- Removable upper cover of a flooded underwater vehicle; 2 a year.
- Datum: under the middle of the keel; x to port, y aft, z up, in mm.
- Meets the lower shell at z 72. Half widths there: 117 at y -500, 139 at -476, 145 from -220 to 200, 124 at 410, 111 at 468, 74 at 500.
- Passes 86 mm tunnels: upright at y -274 and 256, ending at z 151; sideways at y 142, z 72; astern at x ±47, z 72.
- At the bow: lamps 36 wide at x ±103, up to z 112; a camera recess 118 wide, up to z 137.
- Passes a 16 mm lamp stem at y -126, a tether socket 18.5 over its corners at y 476, and four 8 mm marker stems at the corners.
- Held at M5 threads that point outward, 20 degrees above level. Their mouths: x ±136, y -150 and x ±134, y 256, all at z 100.
- Parts inside reach z 138.
- Foam bonded beneath lifts it with 50 N. Sea water, sun; air must escape.

A large, thin, double-curved cover at two a year suits a sheet formed over one plug. ABS 4 mm thick is stiff enough to handle, and its sides have 3 degrees of draft to release. The crown rises to z 152, just over the tunnel ends.

The rim stops at z 72.2, half of a 0.4 mm joint. Tunnel holes are 86.4 mm, for 0.2 mm all round. The lamps and the recess get open notches, so the deck lifts straight off over them. The tether's hole is 22 mm, since the socket's corners measure 18.5.

Seven 8 mm vents run along the crown, because air collects there; a film of water would hold it back in smaller holes. Four 5.5 mm holes take the M5 screws, drilled square to the skin. The foam's 50 N is about 12 N a screw. Paint covers the ABS against the sun.

The model, in CadQuery:

```python
"""Deck."""

import math
import cadquery as cq

WALL = 4
SEAM, SEAM_GAP = 72, 0.4  # height and width of the joint between deck and bottom
HULL_ROWS = [  # y, half width, keel, crown, fullness of the section
    (-500, 137, 10, 139, 4.8), (-420, 142, 2, 148, 3.7), (-325, 144, 0, 152, 2.9), (-220, 145, 0, 152, 2.8),
    (200, 145, 0, 152, 2.8), (310, 139, 0, 152, 2.8), (410, 124, 7, 142, 2.9), (500, 104, 17, 128, 3.2)]
BOW, STERN, CROWN = HULL_ROWS[0][0], HULL_ROWS[-1][0], HULL_ROWS[3][3]
BOW_ROUND, STERN_ROUND = (24, 20, 16), (32, 30, 20)  # depth, in plan, from the side
DRAFT, LEAN_RUN = 3, 170  # degrees of the sides, and the length over which the ends lean
SLIP = 0.4  # play on a diameter between printed or routed pieces
TUNNEL_Y = (-274, 256)
CROSS_Y = 142
STERN_X = 47
STERN_FRAME_Y = 456
BOW_FRAME_Y = -467
RECESS = (118, 110, 18)
RECESS_Z = 82
BEACON_Y, TETHER_Y, TETHER_HOLE = -126, 476, 22
ANCHOR_Z = 118
MARKER_SPOTS = [(-490, 43), (-490, 137), (480, 44), (480, 136)]  # station, angle round the section
DECK_SCREW_Y, DECK_SCREW_ANGLE = (-150, 256), 21
VENT_Y, VENT_D = (-450, -380, -215, -60, 95, 325, 400), 8  # along the crown of every bay, too wide for a film of water to hold the air back
LAMP_NOTCH = (37, 81, 3.048)  # width, height, corner
MOUTH_D = 86
LAMP_X = 103
BEACON_STEM = 16
MARKER_STEM = 8


def hull_row(y):
    """Half width, keel, crown and fullness at y, on curves that pass through the rows and never overshoot them."""
    rates = [[(v - u) / (b[0] - a[0]) for u, v in zip(a[1:], b[1:])] for a, b in zip(HULL_ROWS, HULL_ROWS[1:])]
    slopes = [rates[0], *([2 * p * q / (p + q) if p * q > 0 else 0 for p, q in zip(a, b)] for a, b in zip(rates, rates[1:])), rates[-1]]
    k = max(0, sum(y > row[0] for row in HULL_ROWS[:-1]) - 1)
    step = HULL_ROWS[k + 1][0] - HULL_ROWS[k][0]
    t = (y - HULL_ROWS[k][0]) / step
    return [(1 + 2 * t) * (1 - t) ** 2 * a + t * (1 - t) ** 2 * step * p + t * t * (3 - 2 * t) * b + t * t * (t - 1) * step * q
            for a, b, p, q in zip(HULL_ROWS[k][1:], HULL_ROWS[k + 1][1:], slopes[k], slopes[k + 1])]


def skin(y, angle):
    """A point of the outer skin at station y: angle 0 is the port seam, 90 the crown."""
    half, _, crown, full = hull_row(y)
    high = crown - SEAM
    for left, (deep, in_plan, from_side) in ((y - BOW, BOW_ROUND), (STERN - y, STERN_ROUND)):
        fall = 1 - math.sqrt(1 - max(0, 1 - left / deep) ** 2)
        half, high = half - in_plan * fall, high - from_side * fall
    c, s = math.cos(math.radians(angle)), math.sin(math.radians(angle))
    reach = (abs(c) ** full + max(s, 0) ** full) ** (-1 / full)
    rise, draft = high * reach * s, math.tan(math.radians(DRAFT))
    bow_lean = draft * max(0, 1 - (y - BOW) / LEAN_RUN) ** 2
    stern_lean = draft * max(0, 1 - (STERN - y) / LEAN_RUN) ** 2
    return cq.Vector((half - rise * draft) * reach * c, y + rise * (bow_lean - stern_lean), SEAM + rise)


def outward(y, angle):
    along = skin(y + 0.01, angle) - skin(y - 0.01, angle)
    around = skin(y, angle + 0.01) - skin(y, angle - 0.01)
    return along.cross(around).normalized()


def under_skin(y, angle, depth):
    return skin(y, angle) - outward(y, angle) * depth


def on_skin(y, angle):
    """A place on the skin, with z pointing out of it."""
    return cq.Plane(origin=skin(y, angle), normal=outward(y, angle))


def stations():
    """The sections of each loft: one loft round each end, and one from each row to the next."""
    turns = [1 - math.cos(math.radians(a)) for a in (8, 20, 32, 44, 56, 68, 79, 90)]
    bow, stern = [BOW + BOW_ROUND[0] * t for t in turns], [STERN - STERN_ROUND[0] * t for t in reversed(turns)]
    breaks = [bow[-1], *[row[0] for row in HULL_ROWS[1:-1]], stern[0]]
    return [bow, *[[a + (b - a) * k / 5 for k in range(6)] for a, b in zip(breaks, breaks[1:])], stern]


def hull_section(y, depth):
    """Across the deck, depth under the skin, with a skirt past the seam."""
    skirt = 10 + depth
    angles = [-skirt + (180 + 2 * skirt) * k / 26 for k in range(27)]
    if min(y - BOW, STERN - y) < 0.5:
        port, crown, starboard = [skin(y, a) for a in (0, 90, 180)]
        end = (crown - port).cross(starboard - port).normalized()
        end, normals = end * math.copysign(1, end.y * y), [outward(y, a) for a in angles]
        points = [skin(y, a) - (end + normal) * (depth / (1 + end.dot(normal))) for a, normal in zip(angles, normals)]
    else:
        points = [under_skin(y, a, depth) for a in angles]
    return cq.Wire.assembleEdges([
        cq.Edge.makeSpline(points, parameters=list(range(len(points)))),
        cq.Edge.makeLine(points[-1], points[0])])


def half_hull(depth=0):
    """Deck as a solid, depth under the skin."""
    lofts = [[hull_section(y, depth) for y in ys] for ys in stations()]
    plates = [face for sections in lofts for face in cq.Solid.makeLoft(sections).Faces() if len(face.Edges()) == 4]
    ends = [cq.Face.makeFromWires(lofts[0][0]), cq.Face.makeFromWires(lofts[-1][-1])]
    shell = cq.Shell.makeShell([ends[0], *plates, ends[1]])
    return cq.Workplane(obj=cq.Solid.makeSolid(shell).fix())


def disc(d, z0, z1, spots):
    return cq.Workplane("XY", origin=(0, 0, z0)).pushPoints(spots).circle(d / 2).extrude(z1 - z0)


def notch(x, z, size):
    """A block with round corners, from the bow frame forward."""
    width, height, corner = size
    return cq.Workplane("XZ", origin=(x, BOW_FRAME_Y, z)).rect(width, height).extrude(50).edges("|Y").fillet(corner)


MARKERS = [on_skin(y, angle) for y, angle in MARKER_SPOTS]
DECK_SCREWS = [on_skin(y, angle) for y in DECK_SCREW_Y for angle in (DECK_SCREW_ANGLE, 180 - DECK_SCREW_ANGLE)]
VENTS = [on_skin(y, 90) for y in VENT_Y]

# The formed skin, down to the seam
below_seam = cq.Workplane("XY").box(400, 1100, SEAM + SEAM_GAP / 2, centered=(True, True, False))
deck = half_hull().cut(below_seam).cut(half_hull(WALL))

# Mouths of the tunnels: upright, across and astern
deck = deck.cut(disc(MOUTH_D + SLIP, -1, CROWN + 1, [(0, y) for y in TUNNEL_Y]))
for x in (105, -160):
    deck = deck.cut(cq.Workplane("YZ", origin=(x, CROSS_Y, SEAM)).circle((MOUTH_D + SLIP) / 2).extrude(55))
for x in (STERN_X, -STERN_X):
    deck = deck.cut(
        cq.Workplane("XZ", origin=(x, STERN_FRAME_Y + 60, SEAM)).circle((MOUTH_D + SLIP) / 2).extrude(55))

# Openings in the bow
for x in (LAMP_X, -LAMP_X):
    deck = deck.cut(notch(x, SEAM, LAMP_NOTCH))
deck = deck.cut(notch(0, RECESS_Z, (RECESS[0] + SLIP, RECESS[1] + SLIP, RECESS[2] + SLIP / 2)))

deck = deck.cut(disc(BEACON_STEM + SLIP, SEAM, CROWN + 1, [(0, BEACON_Y)]))
deck = deck.cut(disc(TETHER_HOLE, ANCHOR_Z - WALL, CROWN, [(0, TETHER_Y)]))

# Holes square to the skin
for places, d in ((VENTS, VENT_D), (MARKERS, MARKER_STEM + 0.2), (DECK_SCREWS, 5.5)):
    for place in places:
        deck = deck.cut(cq.Workplane(place).workplane(offset=1).circle(d / 2).extrude(-(WALL + 4)))

result = deck
```
